A tinted acrylic tube, 100 mm across with a 94 mm bore, surrounds a light under a steel drive box. It weighs about 80 g and should seem to hang there without fixings. We need the piece inside its upper end that holds it up.

Angles are from the machine's right-hand side, counter-clockwise seen from above; radii are from the tube's axis.

- The box's flat underside has M3 threads at radius 41.5, at 90, 210 and 330 degrees.
- Four larger screw heads stand 2.8 mm down from it and reach out to radius 34.8.
- A cable grommet, 8.8 mm across, stands down at radius 42.5, 165 degrees.
- Below, on the tube's axis, a hub is pinned to the spindle that carries the machine's wheel. Its flange is 76 mm across and its top is 68 mm under the box. The wheel is bolted on beneath it.

The piece must lie flat against the box. It has to come off with the tube when the light is changed. 500 a year, indoors.

A flat ring cemented into the tube's end does this, with three screws up into the box from inside, where nobody sees them. It's clear acrylic, so it cements to the tube and lets the light through.

The outside is 93.8 mm, 0.1 mm a side in the bore, which is a good gap for cement. Bought tube can vary by more than that, so measure each batch and cut the ring 0.2 mm smaller than its bore. The inside is 72 mm, so the ring passes the large screw heads with 1.2 mm to spare. The M3 holes, 3.4 mm, then fall in the middle of the rim, with nearly 4 mm of plastic either side.

The ring doesn't pass the hub's 76 mm flange. A bore that did would leave less than 2 mm of plastic inside the screw holes. So to take the tube right off, unbolt the wheel, drive out the hub's pin and draw off the hub first.

At the grommet the ring is cut right through, 12 mm wide. A closed hole would have left only slivers there, and the open gap lets the ring come down past the cable.

Three millimetres is plenty for 80 g. Laser cutting makes the bore, holes and gap in one go. Anneal the rings before cementing them, or the cement may craze the cut edges.

CAD program (CadQuery, mm):

```python
"""Sleeve ring. z = 0 is its lower face; its top, z = 3, lies against the box. Turned over, its gap would miss the grommet."""

import math
import cadquery as cq

CLEAR = {3: 3.4, 4: 4.5, 5: 5.5, 6: 6.6}
HEADER_T = 3
SLEEVE_D = 100
SLEEVE_WALL = 3
RING_R = 41.5
RING_SCREWS, RING_LEAD, RING_LEAD_R = (90, 210, 330), 165, 42.5  # degrees, and the hub light's lead


def polar(r, degrees):
    return r * math.cos(math.radians(degrees)), r * math.sin(math.radians(degrees))


RING_HOLES = [polar(RING_R, a) for a in RING_SCREWS]

ring = (
    cq.Workplane("XY")
    .circle((SLEEVE_D - 2 * SLEEVE_WALL - 0.2) / 2)
    .circle(72 / 2)
    .extrude(HEADER_T)
    .pushPoints(RING_HOLES)
    .circle(CLEAR[3] / 2)
    .cutThruAll(clean=True)
) if False else (
    cq.Workplane("XY")
    .circle((SLEEVE_D - 2 * SLEEVE_WALL - 0.2) / 2)
    .circle(72 / 2)
    .pushPoints(RING_HOLES)
    .circle(CLEAR[3] / 2)
    .extrude(HEADER_T)
)

window = (
    cq.Workplane("XY")
    .center(RING_LEAD_R, 0)
    .rect(20, 12)
    .extrude(HEADER_T)
    .rotate((0, 0, 0), (0, 0, 1), RING_LEAD)
)

result = ring.cut(window)  # open at the grommet
```
